The user of a handheld meter picks one of six functions with this part, often in gloves, and reads the setting from it at a glance.

Datum: the panel's face, z = 0.

- Panel: 2.8 mm thick, with a 7.3 mm hole. Engraved ticks begin 17.3 mm from the axis.
- Behind it, a clicking disc has a socket with its floor at z = -4.8, 1.8 mm deep, 7.2 mm round and 5.2 mm across two flats. A 2.2 x 8 mm tapping screw comes through the disc from behind, its head seated at z = -6.2.
- Settings 30 degrees apart, 150 degrees in all. Seen from the front, with angles anticlockwise from the meter's right (+X), off is at 165 degrees and the others follow clockwise; the stop groove below is centred on 90 degrees. At off, the socket's two flats face right and left.
- The panel has an arc groove for end stops: radius 12 mm, 4.9 mm wide, 1.5 mm deep, 148 degrees between its end centres.
- Click torque up to 0.1 N m; 1 N m against the stops.
- At most 8 mm above the panel.
- 50,000 a year.

Gloves ask for a large diameter, the ticks limit it: 34 mm. The top stands 5.5 mm above the panel, with 0.2 mm of air underneath. Two wells leave a bar 4 mm wide across the middle, which is both finger hold and pointer, with a line cut in one end. The rim has 48 serrations. The wells also thin the moulding to 1.5 mm over about half its area.

The material is ABS, injection moulded and parted under the rim.

A 7 mm shaft passes the panel and ends in two flats, 5 mm apart, that fill the disc's socket. The screw's pilot hole runs up its middle.

The stop is a 4.5 mm lug at 12 mm radius, reaching 1.2 mm into the groove. In a 4.9 mm groove it travels the full 150 degrees. At 1 N m it takes 83 N, or about 5 MPa in shear, and the disc behind is spared.

CAD program (CadQuery, mm):

```python
"""Knob, set to off. The panel's face, z = 0 in the brief, is at z = PANEL_Z here."""

import math
import cadquery as cq

PANEL_Z = 17.3
SMALL_PILOT = 1.8
KNOB_D = 34
KNOB_Z = 17.5
KNOB_TOP = 22.2
SERRATIONS = 48
OFF = 165
SHAFT_D, SHAFT_FLATS, STOP_R, STOP_D = 7, 5, 12, 4.5
DISC_Z = 11.1
DISC_T = 3.2
SOCKET = 1.8


def tan(degrees):
    return math.tan(math.radians(degrees))


def peg(at, d, z0, z1, taper=0):
    """A boss, pin or bore from z0 to z1, d across at z1."""
    height = abs(z1 - z0)
    base, direction = cq.Vector(*at, z0), cq.Vector(0, 0, math.copysign(1, z1 - z0))
    if taper:
        solid = cq.Solid.makeCone(d / 2 + height * tan(taper), d / 2, height, base, direction)
    else:
        solid = cq.Solid.makeCylinder(d / 2, height, base, direction)
    return cq.Workplane(obj=solid)


def flatted(d, flats, z0, z1):
    sides = cq.Workplane("XY", origin=(0, 0, z0)).rect(flats, 2 * d).extrude(z1 - z0)
    return peg((0, 0), d, z0, z1).intersect(sides)


def turned(shape):
    return shape.rotate((0, 0, 0), (0, 0, 1), OFF)


floor, crown, bar = KNOB_Z + 1.5, KNOB_TOP + 0.6, 4

body = peg((0, 0), KNOB_D, KNOB_Z, KNOB_TOP, 1).faces(">Z").edges().fillet(1.3)

# serrated crown
top = cq.Workplane("XY", origin=(0, 0, KNOB_TOP))
serrations = (
    top.polarArray(KNOB_D / 2 - 1.2, 0, 360, SERRATIONS)
    .circle(0.6)
    .extrude(crown - KNOB_TOP)
)
body = body.union(top.circle(KNOB_D / 2 - 1.4).extrude(crown - KNOB_TOP).cut(serrations))

# finger wells beside the pointer bar
flare = (crown - floor) * tan(3)
pointer = (
    cq.Workplane("YZ")
    .polyline([
        (-bar / 2, crown),
        (bar / 2, crown),
        (bar / 2 + flare, floor),
        (-bar / 2 - flare, floor),
    ])
    .close()
    .extrude(KNOB_D / 2, both=True)
)
wells = peg((0, 0), KNOB_D - 6 - 2 * flare, crown, floor, 3).cut(pointer)
body = body.cut(turned(wells))

x0, x1 = 5, KNOB_D / 2 - 2.5
groove = (
    cq.Workplane("XY", origin=(0, 0, crown - 0.4))
    .center((x0 + x1) / 2, 0)
    .rect(x1 - x0, 1)
    .extrude(0.4)
)
body = body.cut(turned(groove))

result = (
    body
    .union(peg((0, 0), SHAFT_D, KNOB_Z, DISC_Z + DISC_T))
    .union(flatted(SHAFT_D, SHAFT_FLATS, DISC_Z + DISC_T, DISC_Z + DISC_T - SOCKET))
    .union(turned(peg((STOP_R, 0), STOP_D, KNOB_Z, PANEL_Z - 1.2)))
    .cut(peg((0, 0), SMALL_PILOT - 0.1, DISC_Z, KNOB_TOP - 1.5, 0.5))
)
```
